Each landing leg of a cleaning drone must come off by hand. This part is fixed in the leg's upper end and fits a socket on the airframe. Measure from the socket's mouth.

- The socket has a 20 mm bore, 23 mm deep. A 4 mm pin crosses it 18 mm down and 3 mm off the axis; it must set the leg's angle and allow only one way in.
- A threaded collar with a 22.3 mm opening draws the part against the mouth. Its M28 x 1.5 thread must pass over the part, and behind the thread it is 28.3 mm across inside. A rubber ring of 25.1 mm bore and 1.6 mm cord fits between them.
- The leg is a carbon tube, 22 mm outside and 20 mm inside, which begins 3 mm beyond the mouth. A 3 mm cross pin goes through it 18 mm beyond the mouth, parallel to the socket's pin.
- A hard landing bends the joint with 33 N m.
- 16,000 a year.

The bending passes through this joint, and the nose must slide in by hand without rattling. That asks for a close round fit, so I turn the part from thick 6061-T6 tube in two set-ups and anodise it.

The nose is 19.95 mm across, 0.05 mm under the socket's bore, and 22 mm long with a tapered tip. With an 11 mm bore its modulus is about 707 mm³, so 33 N m gives 47 MPa.

A 25.7 mm flange, 3 mm thick, rests on the socket's mouth. The collar presses on its other face, and the rubber ring sits round its rim.

A slot 4.1 mm wide is milled into the nose's end, 3 mm off the axis. It drops over the socket's pin only one way round. It ends 1 mm past the pin, so the flange seats first.

The spigot is 30 mm long and 19.8 mm across, which leaves 0.1 mm of glue all round inside the tube. The 3 mm cross hole keeps slot and skid in line while the glue sets.

The part in CadQuery (millimetres):

```python
"""Leg plug. z runs down the leg, and the socket's mouth is at z = 30."""

import cadquery as cq

GLUE = 0.1
CLOCK_D = 3
LEG_BORE = 20
SOCKET_END = 30
KEY_AT = 12
KEY_D = 4
PLUG_FLANGE = 3
KEY_OFFSET = 3
PLUG_PIN = 48


def turned(*profile):
    """A solid of revolution about z from (diameter, z) points."""
    return (
        cq.Workplane("XZ")
        .polyline([(d / 2, z) for d, z in profile])
        .close()
        .revolve(360, (0, 0, 0), (0, 1, 0))
    )


LEG_FROM = SOCKET_END + PLUG_FLANGE
PLUG_BORE, PLUG_TIP, PLUG_END, KEY_SLOT = 11, 8, LEG_FROM + 30, (KEY_D + 0.1, KEY_AT + 3)
PLUG_NOSE = [(LEG_BORE - 1.65, PLUG_TIP), (LEG_BORE - 0.05, PLUG_TIP + 0.8), (LEG_BORE - 0.05, SOCKET_END), (25.7, SOCKET_END), (25.7, LEG_FROM)]
PLUG_SPIGOT = [(LEG_BORE - 2 * GLUE, LEG_FROM), (LEG_BORE - 2 * GLUE, PLUG_END - 0.8), (LEG_BORE - 1.8, PLUG_END)]

key_slot = cq.Workplane("XY", origin=(KEY_OFFSET, 0, 0)).box(KEY_SLOT[0], 30, 2 * KEY_SLOT[1])
pin_hole = cq.Workplane("XZ", origin=(0, 0, PLUG_PIN)).circle(CLOCK_D / 2).extrude(LEG_BORE, both=True)

plug = (
    turned((PLUG_BORE, PLUG_TIP), *PLUG_NOSE, *PLUG_SPIGOT, (PLUG_BORE, PLUG_END))
    .cut(key_slot)  # keys the leg on the socket's cross pin
    .cut(pin_hole)
)

result = plug
```
